The control panel of a 3D printer needs a back that closes its case and carries it in front of the frame. The datum is the middle of a horizontal slot, for M5 nuts, in the vertical front face of the frame's bar. The middle of the panel's face lies 47 mm ahead of it and 24.5 mm above, tilted back by 45°. The case is 112 mm wide, 58 mm high along the slope and open 18 mm behind its face. Four 2.9 mm tapping screws on 90 x 44 mm hold it together from behind. A flat-cable plug enters from behind, 12 mm left of the middle and 19.5 mm down the slope. The knob lies 36 mm right of the middle, at the same height, and a user may press it with 20 N. The bench is 23 mm below the datum, and five are wanted each year.

Lid and bracket are one printed piece, which saves a joint. A 2 mm PETG plate with the case's outline lies on the printer's bed, and two arms rise from its ends. It is printed solid, with supports under the overhangs.

The arms are 5 mm thick and stand on edge to the load. Their feet bear on the bar from 9 mm below the slot to 14 mm above it. A 20 N push square to the panel passes only (47 - 24.5) x 0.707 = 16 mm from the slot, so it tips the arms with just 0.32 N m.

Each foot has an ear outside the case, with its M5 screw 63 mm from the middle. The case ends at 56 mm, so a key reaches the screws from the front with the display assembled. The ears are 8 mm thick.

Four 3.2 mm holes take the case's screws, with heads sunk by 0.8 mm. A 23 x 11 mm opening lets the flat cable's plug through.

The model, in CadQuery:

```python
"""Display back.

Its origin is the middle of the panel's face: x points right, y up the slope and z out of the face.
PANEL and the points given to on_panel are in the frame's axes, x to the front and z up from the bench; there the slot's middle is (185.5, 0, 23).
"""

import cadquery as cq

SIDES = (-1, 1)  # left and right, or rear and front
CELL = 20
SIDE_L = 331
PLATE_T = 4
FOOT_H = 9
LONG_CLAMP = 8
BASE_Z = FOOT_H + PLATE_T
INNER_X = SIDE_L / 2
M3_HEAD = 6.2
M5_FREE = 5.5
PANEL = cq.Plane(origin=(232.5, 0, 47.5), xDir=(0, 1, 0), normal=(1, 0, 1))
CASE_W = 112
CASE_H = 58
CASE_D = 18
CASE_WALL = 2
PANEL_HOLES = [(a * 45, b * 22) for a in SIDES for b in SIDES]
PANEL_PLUG = (-12, -19.5)
ARM_T, ARM_SCREW_Y, ARM_EAR_R, CASE_SCREW_SINK = 5, 63, 9, 0.8


def on_panel(x, z):
    """A point of the frame's side view, as (y, z) in the display's axes."""
    point = PANEL.toLocalCoords(cq.Vector(x, 0, z))
    return point.y, point.z


w, h, under, bar_face = CASE_W / 2, CASE_H / 2, -CASE_D - CASE_WALL, INNER_X + CELL
slot_z = BASE_Z + CELL / 2
out = PANEL.toLocalCoords(PANEL.origin + cq.Vector(1, 0, 0))

arm_outline = [
    (h - 2, under),
    on_panel(bar_face, slot_z + 14),
    on_panel(bar_face, slot_z - 9),
    on_panel(bar_face + 10, slot_z - 9),
    on_panel(bar_face + 18, slot_z - 3),
    (-16, under),
]
ear_outline = [
    on_panel(bar_face + dx, slot_z + dz)
    for dx, dz in ((0, ARM_EAR_R), (0, -ARM_EAR_R), (LONG_CLAMP, -ARM_EAR_R), (LONG_CLAMP, ARM_EAR_R))
]

underside = cq.Workplane("XY", origin=(0, 0, under))
back = underside.rect(CASE_W, CASE_H).extrude(CASE_WALL).edges("|Z").chamfer(2)

for a in SIDES:
    arm_side = cq.Workplane("YZ", origin=(a * w, 0, 0))
    ear = cq.Workplane(cq.Plane(origin=(a * ARM_SCREW_Y, *on_panel(bar_face, slot_z)), xDir=(1, 0, 0), normal=out))
    back = (
        back
        .union(arm_side.polyline(arm_outline).close().extrude(-a * ARM_T))
        .union(arm_side.polyline(ear_outline).close().extrude(a * (ARM_SCREW_Y - w)))
        .union(ear.circle(ARM_EAR_R - 0.2).extrude(LONG_CLAMP))
        .cut(ear.circle(M5_FREE / 2).extrude(LONG_CLAMP))
        .cut(arm_side.pushPoints([on_panel(207, 31)]).circle(6).extrude(-a * ARM_T))
    )

back = (
    back
    .cut(underside.pushPoints(PANEL_HOLES).circle(3.2 / 2).extrude(CASE_WALL))
    .cut(underside.pushPoints(PANEL_HOLES).circle(M3_HEAD / 2).extrude(CASE_SCREW_SINK))
    .cut(underside.pushPoints([PANEL_PLUG]).rect(23, 11).extrude(CASE_WALL))
)

result = back
```
